A mower's blade bar is centred on its hub by a 40 mm pilot, which ends 1 mm inside the bar's lower face. The bar's bore is 40.2 mm. One central 7/16 inch bolt, 11.1 mm thick with a 16 mm hexagon head, comes from below and holds everything on the engine's shaft.

I need the part that carries the bolt's pull across that bore to the bar. Reckon with 25 kN. Around it stand the 16 mm heads of four M10 bolts, on a circle of 80 mm.

It turns at 2,300 rpm, right in the path of sand and wet grass, and must not rust onto the bolt. 300 a year.

The bolt's head is far smaller than the bore, so this washer works as a bridge. I make it 54 mm across and 6 mm thick, with an 11.5 mm hole. It laps the bar by 6.9 mm all round and stays about 4 mm clear of the M10 heads.

Across a diameter the pull bends it by 25,000 / π × (20.1 − 6.9) = 105 N m. The section there is 42.5 × 6 mm, so the mean bending stress is about 410 MPa. Mild steel would dish and let the bolt go slack.

Wear plate of 450 HB has the strength as delivered, with no heat treatment, and also stands the sand. The laser cuts both circles in one go.

Zinc plating keeps the rust off. Steel this hard can turn brittle from hydrogen in the bath, so it is baked afterwards.

The part in OpenSCAD (millimetres):

```openscad
// Cutter washer.

$fn = 96;

PLATE = 6;
CUTTER_WASHER = [54, 11.5, PLATE];

eps = 0.01;

module sleeve(d, bore, length) {
    difference() {
        cylinder(d = d, h = length);
        translate([0, 0, -eps])
            cylinder(d = bore, h = length + 2 * eps);
    }
}

// It is hard, since it carries the cutter bolt's pull across the bar's bore.
module cutter_washer() {
    sleeve(CUTTER_WASHER[0], CUTTER_WASHER[1], CUTTER_WASHER[2]);
}

cutter_washer();
```
